Seen from the front, this wall of a clear spider enclosure holds back 25 mm of substrate and leaves an opening for feeding. From the middle of its bottom edge, its neighbours are: the floor below; 3 mm acrylic side walls behind it, with outer faces at 50 mm left and right; the roof on top at 142 mm; and two rails behind it, at heights of 31 to 37 and 117 to 123 mm.

A door slides to the right, 1.2 mm behind the wall. Shut, it reaches from 47 mm left to 50 mm right, with a 3 mm thick grip on its front at the right edge. It carries two 4 x 2 mm disc magnets, 38 mm left, at heights of 52 and 102 mm. Matching discs in this wall must draw it left to its stop. With the door 80 mm open, 60 x 70 mm must be clear. Yearly need: 300.

One C-shaped plate of 3 mm acrylic, 100 x 142 mm, makes sill, jamb and head. Three separate strips would add seams and have to be lined up. It is laser cut and cemented to its neighbours.

The opening is 80 mm high, from 37 to 117 mm, level with the rails' edges. It starts 35 mm left of the middle and runs out at the right edge, so the grip can pass. With the door's left edge at 33 mm right, 68 mm is clear. The two inside corners have a radius of 1.5 mm.

The jamb is 15 mm wide and covers the door by 12 mm. Its magnet seats are through holes of 4.15 mm, which leaves room for epoxy. They sit 41 mm left, 3 mm beyond the door's discs, so the pull has a part toward the stop. Directly opposite, the discs would only pull the door forwards.

The model, in FreeCAD:

```python
"""Front wall. Sill, jamb and head in one plate; the opening runs out at the right, where the grip passes."""

import FreeCAD as App
import Part
from FreeCAD import Vector

SHEET = 3
WIDTH = 100  # square footprint
INSIDE = WIDTH - 2 * SHEET
WALL_H = 142
SILL_H = 37  # holds back the substrate
OPENING_W, OPENING_H, OPENING_R = 85, 80, 1.5
OPENING_MID = SILL_H + OPENING_H / 2
GLUE_PLAY = 0.15  # room for epoxy round a disc
CATCH_D = 4
CATCH_SPACING = 50
CATCH_INSET = 9  # from the door's leading edge
CATCH_LEAD = 3  # the fixed discs stand further on, so that they pull the door to its stop and hardly forwards
JAMB_CATCH_X = -INSIDE / 2 + CATCH_INSET - CATCH_LEAD

opening_x = WIDTH / 2 - OPENING_W
opening = Part.makeBox(OPENING_W, OPENING_H, SHEET, Vector(opening_x, SILL_H, 0))
jamb_corners = [
    e for e in opening.Edges
    if all(abs(v.X - opening_x) < 1e-6 for v in e.Vertexes)
    and abs(e.Vertexes[0].Z - e.Vertexes[-1].Z) > 1e-6
]
opening = opening.makeFillet(OPENING_R, jamb_corners)

catches = [
    Part.makeCylinder((CATCH_D + GLUE_PLAY) / 2, SHEET, Vector(JAMB_CATCH_X, y, 0))
    for y in (OPENING_MID - CATCH_SPACING / 2, OPENING_MID + CATCH_SPACING / 2)
]

wall = Part.makeBox(WIDTH, WALL_H, SHEET, Vector(-WIDTH / 2, 0, 0))
wall = wall.cut(opening)
for catch in catches:
    wall = wall.cut(catch)

result = wall
Part.show(result)
```
